Inside a servo motor's encoder, the hub carries a glass code disc and joins it to the motor shaft. All distances run back from the shaft's shoulder, where the hub seats.

The shaft ends in a 7.98 mm stub, 10.5 long, with an M4 thread 8 mm deep; an M4 x 12 cap screw holds the hub. Two 12 x 21 x 5 mm bearings sit side by side from 2.8 to 12.8 mm, glued on. The disc is 12 mm in the bore, 36 outside and 1 thick, with its front face at 14.9 mm. A detector keeps the space beyond 11 mm from the axis.

Behind the disc, a dust cap with a 12.6 mm eye ends at 27.8 mm. With the encoder closed, a fitter must turn the hub to any angle from outside and hold it there while tightening the screw. The disc must run true. 20,000 a year.

Running true decides the process: bore and bearing seat are turned in one chucking, and the disc's seat follows with that bearing seat in a collet. Free-cutting brass C360 makes this quick.

From the front, an 11.98 mm seat takes both bearings with room for glue. A 14 mm shoulder stops them at 12.8 mm, and a 20 mm collar carries the disc at 14.9 mm, inside the detector's 11 mm. The tail is 11.96 mm, so the disc slips over it, and runs on to 28 mm. That puts it 0.2 mm outside the dust cap, with 0.3 mm of air in the eye.

The bore is 8 mm and 11 deep, 0.5 more than the stub, so the hub seats on the shoulder and not on the stub's end. The screw's head lies in a 7.5 mm sink. Across the tail's end runs a 2.5 x 1.5 mm slot: a tubular key turns the hub there, and the screw is tightened through it.

The part in FreeCAD (millimetres):

```python
"""Encoder hub. It reaches out through the dust cap. With the rotor locked by a current, a tubular key in its slot turns the disc to the magnets,
through any angle, and the screw is tightened through that key"""

import FreeCAD as App
import Part
from FreeCAD import Vector

BEARING_PLAY = 0.02
STUB_LENGTH = 10.5
STUB_D = 8
ENCODER_BEARING = (12, 21, 5)
ENCODER_HUB = ((ENCODER_BEARING[0] - BEARING_PLAY, 12.8), (14, 13.8), (20, 14.9), (11.96, 28))  # diameter, and where it ends; the disc runs 0.3 from the detector
HUB_SOCKET = STUB_LENGTH + 0.5
HUB_SCREW_SEAT, HUB_SCREW_SINK_D, HUB_SLOT = 17, 7.5, (2.5, 1.5)
METRIC = {2: (0.4, 1.6, 2.4, 3.8, 2, 1.5), 2.5: (0.45, 2.05, 2.9, 4.5, 2.5, 2), 3: (0.5, 2.5, 3.4, 5.5, 3, 2.5),
          4: (0.7, 3.3, 4.5, 7, 4, 3), 6: (1, 5, 6.6, 10, 6, 5)}


def clearance(d):
    return METRIC[d][2]


def half_section(points):
    """A section of (radius, z) points, to be revolved about z."""
    corners = [Vector(r, 0, z) for r, z in points]
    return Part.Face(Part.makePolygon(corners + corners[:1]))


def encoder_hub_outline():
    """(radius, z) along the outside, from the front end to the rear one."""
    points, start = [], 0
    for d, end in ENCODER_HUB:
        points += [(d / 2, start), (d / 2, end)]
        start = end
    (r0, z0), (r1, z1) = points[0], points[-1]
    return [(r0 - 0.3, z0), (r0, z0 + 0.3), *points[1:-1], (r1, z1 - 0.3), (r1 - 0.3, z1)]


bore, hole, sink, end = STUB_D / 2, clearance(4) / 2, HUB_SCREW_SINK_D / 2, ENCODER_HUB[-1][1]
section = half_section([*encoder_hub_outline(), (sink, end), (sink, HUB_SCREW_SEAT), (hole, HUB_SCREW_SEAT), (hole, HUB_SOCKET),
                        (bore, HUB_SOCKET), (bore, 0.3), (bore + 0.3, 0)])
hub = section.revolve(Vector(0, 0, 0), Vector(0, 0, 1), 360)

length, (width, depth) = ENCODER_HUB[2][0], HUB_SLOT
slot = Part.makeBox(length, width, depth, Vector(-length / 2, -width / 2, end - depth))

result = hub.cut(slot)
Part.show(result)
```
